- Front weather cover of a robotic mower: sun, rain, hose. 5,000 a year, and there is no paint shop.
- Datum: ground under the middle of the rear axle; x to the tail, y right, z up (mm).
- Four flat seats carry it: (−456, ±56, 176) and (−386, ±120, 198). Each has a 4.6 hole, reached from below.
- Its rear edge meets the console through (−325, ±56), (−351.5, ±162), (−314, ±186), (−185, ±186) and (−149, ±206).
- A bumper with its top at z = 131 slides 16 back and 9 sideways beneath it.
- Right flank: a charging plate, 124 long and 26 high, centred at (−283, 224, 160), stays open to the side.
- Left flank: a service socket's cap, 23.4 × 8.4, at (−279, −215.5), must be reachable.
- Two distance sensors at (−329, ±87, 241) look forward over it.

Every seat faces up and every screw comes from below, so one shell can be drawn straight off its core. I mould it in ASA, which stands sunlight, and polish the cavity so that the part needs no paint.

The dome falls from about 225 mm in front of the sensors to the nose, out of their view. The lower edge lies at about 134 mm in the middle of the nose, dips to about 133 mm at the nose's two corners and rises to 141 mm at the rear. That clears the moving bumper by only about 2 mm at those corners (133 − 131), so this edge needs watching in production.

An arch on the right flank rises to 176 mm, 3 mm above the charging plate, under a raised brow. On the left a drafted well leads down to the service socket. Four 8.4 mm bosses hang from the dome to the seats and take 4.2 mm thread-forming screws, so no fastener shows. The wall is about 3 mm on the dome and thins to a little over 2 mm on the steep flanks.

The part in FreeCAD (millimetres):

```python
"""Hood. A shell on four posts, with the well of the service port on its left side."""

import math
import FreeCAD as App
import Part
from FreeCAD import Vector

WALL = 3
LEAN = math.tan(math.radians(1.2))  # draft of walls
RIB_LEAN = math.tan(math.radians(0.6))  # draft of ribs and bosses
BOSS = {4.2: (8.4, 3.3, 4.6), 2.9: (6.2, 2.3, 3.3)}  # thread-forming screw: boss, pilot hole, clearance hole
HOOD_LINES = [(128, -587, -579, 82, -468, 235), (150, -552, -542, 99, -446, 228), (170, -515, -503, 117, -422, 215), (188, -475, -461, 134, -398, 201),
              (202, -437, -420, 147, -374, 186), (213, -398, -376, 156, -346, 171), (221, -360, -330, 150, -306, 158), (227, -320, -280, 130, -258, 137)]
HOOD_Z = 139
HOOD_PLAN = [(-325, 56, 6), (-351.5, 162, 4), (-314, 186, 6), (-185, 186, 6), (-149, 206, 6), (-203, 240, 0), (-452, 240, 45), (-561, 92, 20), (-571, 0, 300)]
HOOD_POSTS = [(x, s * y, z) for x, y, z in ((-456, 56, 176), (-386, 120, 198)) for s in (-1, 1)]
ARCH = [(-445, 130, 0), (-160, 130, 0), (-184, 152, 0), (-223, 176, 14), (-343, 176, 14), (-381, 147, 8), (-412, 147, 20)]
BROW_Y = 231
PORT = (-279, -215.5, 25, 10)  # service port: x, y, length, width
PORT_Z = 170
PORT_R = 4.6


def both(half):
    """A half outline and its mirror image."""
    return half + [(u, -v, r) for u, v, r in reversed(half) if v]


def oblong(length, width, radius, at=(0, 0)):
    return [(at[0] + a * length / 2, at[1] + b * width / 2, radius) for a, b in ((1, 1), (-1, 1), (-1, -1), (1, -1))]


def moved_in(points, inset):
    """The same outline, counter-clockwise and moved inward by inset."""
    if sum(a[0] * b[1] - a[1] * b[0] for a, b in zip(points, points[1:] + points[:1])) < 0:
        points = points[::-1]
    moved = []
    for corner, radius, _, _, turn, inward in bends(points):
        corner = corner + inward * (inset / math.cos(turn / 2))
        moved.append((corner.x, corner.y, radius and max(radius - math.copysign(1, turn) * inset, 0.5)))
    return moved


def bends(points):
    """For each corner: its place and radius, the ways in and out, the angle between them, and the bisector to the left."""
    corners = [Vector(u, v, 0) for u, v, _ in points]
    for k, corner in enumerate(corners):
        come, go = (corner - corners[k - 1]).normalize(), (corners[(k + 1) % len(corners)] - corner).normalize()
        yield corner, points[k][2], come, go, math.atan2(come.cross(go).z, come.dot(go)), Vector(-come.y - go.y, come.x + go.x, 0).normalize()


def outline(points, inset=0):
    """The wire through rounded corners, moved inward by inset."""
    ends = []
    for corner, radius, come, go, turn, inward in bends(moved_in(points, inset)):
        reach = radius * math.tan(abs(turn) / 2)
        ends.append((corner - come * reach, corner + inward * math.copysign(radius / math.cos(turn / 2) - radius, turn), corner + go * reach, radius))
    edges = []
    for (start, middle, end, radius), following in zip(ends, ends[1:] + ends[:1]):
        if radius:
            edges.append(Part.Arc(start, middle, end).toShape())
        edges.append(Part.makeLine(end, following[0]))
    return Part.Wire(edges)


def level(points, z, inset=0):
    """The outline at height z."""
    wire = outline(points, inset)
    wire.Placement = App.Placement(Vector(0, 0, z), App.Rotation())
    return wire


def upright(points, y, inset=0):
    """The outline of a side view (x, z), standing at y."""
    wire = outline(points, inset)
    wire.Placement = App.Placement(Vector(0, y, 0), App.Rotation(Vector(1, 0, 0), 90))
    return wire


def drafted(points, z0, z1, inset=0, lean=LEAN):
    """The outline at z0, narrowing toward z1; a negative lean widens it."""
    return Part.makeLoft([level(points, z0, inset), level(points, z1, inset + lean * abs(z1 - z0))], True, True)


def across(points, y0=-300, y1=300):
    """A side view (x, z), extruded across the mower."""
    return Part.Face(upright(points, y0)).extrude(Vector(0, y1 - y0, 0))


def boss(at, root, tip, screw=4.2):
    """A round post, growing toward its root."""
    r, height = BOSS[screw][0] / 2, abs(tip - root)
    return Part.makeCone(r + RIB_LEAN * height, r, height, Vector(at[0], at[1], root), Vector(0, 0, tip - root))


def pilot(at, mouth, floor, screw=4.2):
    """The cored hole for a thread-forming screw, with its lead-in."""
    way, r = math.copysign(1, floor - mouth), BOSS[screw][1] / 2
    profile = [(0, mouth - way), (r + 0.5, mouth - way), (r + 0.5, mouth), (r, mouth + way * 0.7), (r - 0.009 * abs(floor - mouth), floor), (0, floor)]
    wire = Part.makePolygon([Vector(u, 0, z) for u, z in profile + profile[:1]])
    return Part.Face(wire).revolve(Vector(0, 0, 0), Vector(0, 0, 1), 360).translated(Vector(at[0], at[1], 0))


def hood_dome(wall=0):
    """Through its waterlines."""
    lines = [level(both([(-120 + wall, sy, 0), (sx, sy, max(230 - z, 25) * 0.55), (cx, cy, 22), (nose, 0, 380)]), z - 0.9 * wall, wall / 2)
             for z, nose, cx, cy, sx, sy in HOOD_LINES]
    return Part.makeLoft(lines, True, False, False, 8)


def hood_brow(wall=0):
    """Over the charging block."""
    arch = [(-392, 132, 0), (-174, 132, 0), (-174, 150, 0), (-221, 180, 16), (-345, 180, 16), (-392, 143, 0)]
    root = [(-412, 131, 0), (-160, 131, 0), (-160, 160, 0), (-214, 189, 20), (-352, 189, 20), (-412, 150, 0)]
    return Part.makeLoft([upright(p, y - wall, wall) for p, y in ((root, 192), (arch, BROW_Y + 1))], True, True)


def hood_body(wall=0):
    return hood_dome(wall).fuse(hood_brow(wall)).removeSplitter()


def hood_plan():
    return drafted(both(HOOD_PLAN), 120, 240, -0.6, 0.01)


def hood_relief():
    """Under the hood's lower edge, and the arch over the charging block."""
    return [across([(-650, 100, 0), (-100, 100, 0), (-100, HOOD_Z + 2, 0), (-440, HOOD_Z + 1, 0), (-650, HOOD_Z - 12, 0)]), across(ARCH, 196, 260)]


x, y, length, width = PORT
port, middle = oblong(length, width, PORT_R, (x, y)), hood_body(WALL / 2)
pilot_limit = hood_body(WALL - 0.5)

hood = hood_body().cut(hood_body(WALL)).removeSplitter()
hood = hood.common(hood_plan()).removeSplitter()

posts = [boss((px, py), z + 30, z).common(middle) for px, py, z in HOOD_POSTS]
well = drafted(port, PORT_Z, 200, -2, -LEAN).common(middle)
hood = hood.multiFuse(posts + [well]).removeSplitter()

pilots = [pilot((px, py), z, z + 30).common(pilot_limit) for px, py, z in HOOD_POSTS]
hood = hood.cut(hood_relief() + pilots + [drafted(port, 145, 200, 0.4, -LEAN)]).removeSplitter()

result = hood
Part.show(result)
```
